- Clamps three plates on the hub of a robot's suspension arm. A hexagon carries the torque; this part only holds the stack together.
- Hub thread: M25 x 1. It starts level with the outer plate's face and is 4 mm long.
- The outer plate has a ring 35 mm across round the hub.
- A 23 mm bush flange lies just beyond the hub's end and must stay free.
- A moving belt passes 13 mm beyond the plate's face.
- On two of the ten arms a wall stands beside it, 18 mm from the axis.
- The wheel's offset tries to tilt the stack with up to 13 N m.
- Outdoors, with mud and vibration. It must come off for service.
- 50 a year.

Only 4 mm of thread is there, so the nut is a thin ring, 4 mm thick, that ends flush with the hub. The bush flange beyond stays free and the belt is far away.

The outside is 35 mm, the same as the plate's ring, which gives the widest seat against tilting. At that width 13 N m pulls with about 13 / 0.035 = 370 N at the rim, which four turns of a 25 mm thread carry easily.

Two 2 mm holes on a 30 mm circle take a pin spanner. They sit in the middle of the ring, with 1.5 mm of metal on each side. Flats would cut into the seat.

I turn it from 7075 bar, whose strength suits a fine thread in a thin ring. The outer edges are chamfered 0.5 mm. Thread lock holds it against vibration.

CAD program (FreeCAD, mm):

```python
"""Pivot nut."""

import FreeCAD as App
import Part
from FreeCAD import Vector

EDGE = 0.5  # chamfer of the outer edges
HUB_THREAD_D = 25
NUT_D = 35
NUT_T = 4
NUT_PIN_R = 15


def half_section(points):
    corners = [Vector(r, 0, z) for r, z in points]
    return Part.Face(Part.makePolygon(corners + corners[:1]))


def tube_profile(outside, bore, length, edge=EDGE):
    return [
        (bore / 2, 0),
        (outside / 2 - edge, 0),
        (outside / 2, edge),
        (outside / 2, length - edge),
        (outside / 2 - edge, length),
        (bore / 2, length),
    ]


def pivot_nut_profile():
    return tube_profile(NUT_D, HUB_THREAD_D, NUT_T)


nut = half_section(pivot_nut_profile()).revolve(Vector(0, 0, 0), Vector(0, 0, 1), 360)
for x in (NUT_PIN_R, -NUT_PIN_R):
    nut = nut.cut(Part.makeCylinder(1, NUT_T + 2, Vector(x, 0, -1)))  # for a pin spanner

result = nut
Part.show(result)
```
